This is the axis on which a drone's arm drops for packing. In flight another part locks the joint, so the worst load comes when someone lets the arm fall.

- Fork of the fixed half: 4 mm holes through two cheeks, 21 mm over their outer faces, with a 10.2 mm slot between them.
- Tongue of the moving half: 10 mm wide, with a 4 mm hole.
- Each outer face lies in a pocket 12.5 mm wide.
- Load: about 1 kN across the axis, from the tongue, when a falling arm is stopped.
- Motion: 90° by hand, several times a day.
- It must not work out by vibration, but must come out in service when an arm is replaced.
- Rain and grit, without regular greasing.
- 400 needed a year.

Shear is mild: 1,000 N over two sections of 12.3 mm² gives 41 MPa. Bending decides. With the cheeks' reactions at 7.8 mm from the middle and the tongue's load spread over 10 mm, the moment is 500 × (7.8 - 2.5) = 2,650 N mm. On a 3.96 mm shank that is about 430 MPa, enough to bend soft stainless steel.

I therefore take 420 stainless, which can be hardened, to 48 HRC. That also resists wear from grit.

The shank is ground to 3.96 mm, so it turns freely in 4 mm holes. A 6.5 mm head, 1.5 mm thick, stops one end inside its pocket. At the other, a groove 3.2 mm in diameter takes a DIN 6799 clip just outside the cheek, which pulls off for service.

Head, shank and groove are turned from bar in one chucking.

The part in build123d (millimetres):

```python
"""Hinge pin."""

from build123d import *

PIN_D = 4
PIN_HALF = 10.5
PIN_HEAD = (6.5, 1.5)
PIN_TAIL = 2.2
CLIP_D = 3.2
PIN_SHANK, PIN_GROOVE = PIN_D - 0.04, (-2 * PIN_HALF - 0.15, -2 * PIN_HALF - 0.95)
PIN_END = -2 * PIN_HALF - PIN_TAIL
PIN_OUTSIDE = [(PIN_END, PIN_SHANK - 0.8), (PIN_END + 0.4, PIN_SHANK), (PIN_GROOVE[1], PIN_SHANK), (PIN_GROOVE[1], CLIP_D), (PIN_GROOVE[0], CLIP_D), (PIN_GROOVE[0], PIN_SHANK), (0, PIN_SHANK), (0, PIN_HEAD[0]), (PIN_HEAD[1], PIN_HEAD[0])]
points = [(PIN_END, 0), *PIN_OUTSIDE, (PIN_HEAD[1], 0)]
axis = Axis.Z

with BuildPart() as solid:
    with BuildSketch(Plane.XZ):
        Polygon(*((at, d / 2) if axis == Axis.X else (d / 2, at) for at, d in points), align=None)
    revolve(axis=axis)

result = solid.part
```
